Heavy workpieces rest on removable stacks on a transport cart. This is the uppermost layer of a stack; 48 a year.

- It lies on a lower layer 600 mm long and 150 mm wide. That layer has two sockets of 12.5 mm, 21 mm deep, on its long middle line, 220 mm to each side of the centre.
- The layer adds 50 mm of height.
- Load: 24.5 kN from a steel runner at least 100 mm wide that lies across it. In a hard stop about 4 kN pushes sideways beyond what friction holds.
- The runner's paint must not be scratched, and nothing may stand out of the upper face.
- One person lifts the layer off by two bow handles, one on each end. A handle has four M5 screws, at ±55 mm across and ±11 mm up from the middle of the end face.

Nylon is gentle to painted steel and light enough to lift, so I saw the block from PA6 bar, 600 × 150 × 50 mm, and drill it in a jig. It weighs about 5 kg. Under the narrowest runner the pressure is 24.5 kN / (100 × 144 mm) = 1.7 MPa.

Two holes of 12 mm, 20 mm deep, in the underside take knurled pins that stand down into the sockets below. The upper face stays clear.

In a hard stop each pin holds 2 kN. At the mouth of its hole that presses the nylon with about 4 × 2,000 / (12 × 20) = 33 MPa, which it bears for a moment.

The handle screws go into threads 16 mm deep in the end faces. Each lies 14 mm from the upper or lower face, enough nylon around an M5. The long edges have a 3 mm radius for hands and runners.

CAD program (build123d, mm):

```python
"""Top block."""

from build123d import *

Y = Vector(0, 1, 0)
Z = Vector(0, 0, 1)
SIDES = (-1, 1)
CORNERS = [(sx, sy) for sy in SIDES for sx in SIDES]


def grid(dx, dy, x=0, y=0):
    """Four spots, dx and dy to each side of (x, y)."""
    return [(x + sx * dx, y + sy * dy) for sx, sy in CORNERS]


BLOCK_L = 600
BLOCK_W = 150
TOP_H = 50
BLOCK_EDGE = 3
DOWEL_Y = 220
DOWEL_D = 12
DOWEL_L = 40
DOWEL_SOCKET = 12.5
HANDLE_PITCH = 110
HANDLE_TAP = 16
HANDLE_SCREWS = grid(HANDLE_PITCH / 2, 11)


def area(x0, x1, y0, y1, radius=0, mode=Mode.ADD):
    with Locations(((x0 + x1) / 2, (y0 + y1) / 2)):
        if radius:
            RectangleRounded(abs(x1 - x0), abs(y1 - y0), radius, mode=mode)
        else:
            Rectangle(abs(x1 - x0), abs(y1 - y0), mode=mode)


def turned(*profile, mode=Mode.ADD):
    """Revolves corners (radius, z) about z."""
    with BuildSketch(Plane.XZ, mode=Mode.PRIVATE) as section:
        with BuildLine():
            Polyline(*profile, close=True)
        make_face()
    revolve(section.sketch, Axis.Z, mode=mode)


def drilled(diameter, depth, at, way, pitch=0):
    """A blind hole with its drill's point; with a pitch it is tapped to that depth, and drilled three pitches deeper."""
    core, floor = (diameter - pitch) / 2, depth + 3 * pitch
    steps = [(diameter / 2, depth), (core, depth)] if pitch else []
    with BuildPart(mode=Mode.PRIVATE) as tool:
        turned((0, 0), (diameter / 2, 0), *steps, (core, floor), (0, floor + 0.6 * core))
    add(Plane(at, z_dir=way).location * tool.part, mode=Mode.SUBTRACT)


def nylon_bar(height):
    with BuildSketch(Plane.XZ, mode=Mode.PRIVATE) as section:
        area(-BLOCK_W / 2, BLOCK_W / 2, 0, height, BLOCK_EDGE)
    extrude(section.sketch, BLOCK_L / 2, both=True)


def dowel_holes(z, way, diameter):
    for s in SIDES:
        drilled(diameter, DOWEL_L / 2 + (diameter == DOWEL_SOCKET), (0, s * DOWEL_Y, z), way)


def handle_holes(height):
    for s in SIDES:
        for x, z in HANDLE_SCREWS:
            drilled(5, HANDLE_TAP, (x, s * BLOCK_L / 2, height / 2 + z), Y * -s, 0.8)


with BuildPart() as part:
    nylon_bar(TOP_H)
    dowel_holes(0, Z, DOWEL_D)
    handle_holes(TOP_H)

result = part.part
```
